Subject: top section of a folding camera mast. All lengths run up the mast from its fold pivot.

The section below is an open channel, 40.6 mm wide inside, ending at 622. Yours nests in it and shares two M6 cross bolts at 563 and 606, with 35.7 mm spacer sleeves inside. At the top, at 1,290, a block 35.4 mm wide and 54 mm long fills your section and takes M6 cross bolts at 1,248 and 1,276. A 5 mm camera cable runs up inside and must be laid in from the front. An M6 clip holds it to the left side at 929.

Camera and hood weigh under 1 kg, centred about 100 mm ahead of the mast. Allow 5 g at the top, so 50 N. Rain, mud and branches are normal. 200 a year. Keep it light; it stands high.

An open channel lets the cable be laid in, and two folds make it. The sheet is 2 mm S355, bent to 40 mm wide and 40 deep. Outside, that leaves 0.3 mm a side in the lower section; inside, it takes sleeves and block. It starts at 545, so the sections overlap by 77 mm.

Eight triangular windows in each side, alternately turned, take out about a quarter of the weight. At the lowest full window the modulus is still about 775 mm³. The moment there is 50 N × (610 + 100) mm, and at 5 g the 0.8 kg of mast above it adds 40 N × 320 mm. Together they give 62 MPa.

The diagonals between windows are only 2.4 mm wide. The lowest carry about 90 N each, 19 MPa, but a hard knock can bend one.

The row breaks between 916 and 942, which leaves plain metal for the clip's hole. The bolted ends are plain too. Laser cutting makes windows and holes before folding. Edges are then broken inside and out, since hands and cable touch them.

CAD program (CadQuery, mm):

```python
"""Upper mast."""

import cadquery as cq

MAST_W = 40
MAST_T = 2
UPPER_MAST = (545, 1290)
SPLICE_BOLTS = (563, 606)
HOOD_BOLTS = (1248, 1276)
CLIP_BOLT = 929


def mast_channel(width, ends, windows, bolts):
    """A channel, open toward +y, the front, with a row of triangular windows in each side."""
    length, middle = ends[1] - ends[0], sum(ends) / 2
    inside = (
        cq.Workplane("XY")
        .box(width - 2 * MAST_T, MAST_W, length)
        .edges("|Z and <Y")
        .fillet(MAST_T)
        .translate((0, MAST_T, middle))
    )
    channel = (
        cq.Workplane("XY")
        .box(width, MAST_W, length)
        .edges("|Z and <Y")
        .fillet(2 * MAST_T)
        .translate((0, 0, middle))
        .cut(inside)
    )

    cut = cq.Workplane("YZ")
    for k, s in enumerate(windows):
        base, tip = (-10, 18) if k % 2 else (14, -14)
        cut = cut.polyline([(base, s - 50), (base, s + 50), (tip, s)]).close()
    band = cq.Workplane("XY").box(2 * width, 25, length).translate((0, 2, middle))
    cut = cut.extrude(width, both=True).edges("|X").fillet(2.5).intersect(band)

    holes = cq.Workplane("YZ").pushPoints([(0, s) for s in bolts]).circle(6.6 / 2).extrude(30, both=True)
    return channel.cut(cut).cut(holes)


mast = mast_channel(
    MAST_W, UPPER_MAST, [*range(680, 870, 62), *range(992, 1190, 62)], (*SPLICE_BOLTS, *HOOD_BOLTS)
)
clip_hole = cq.Workplane("YZ", origin=(-MAST_W / 2, 0, CLIP_BOLT)).circle(6.6 / 2).extrude(5, both=True)

result = mast.cut(clip_hole)
```
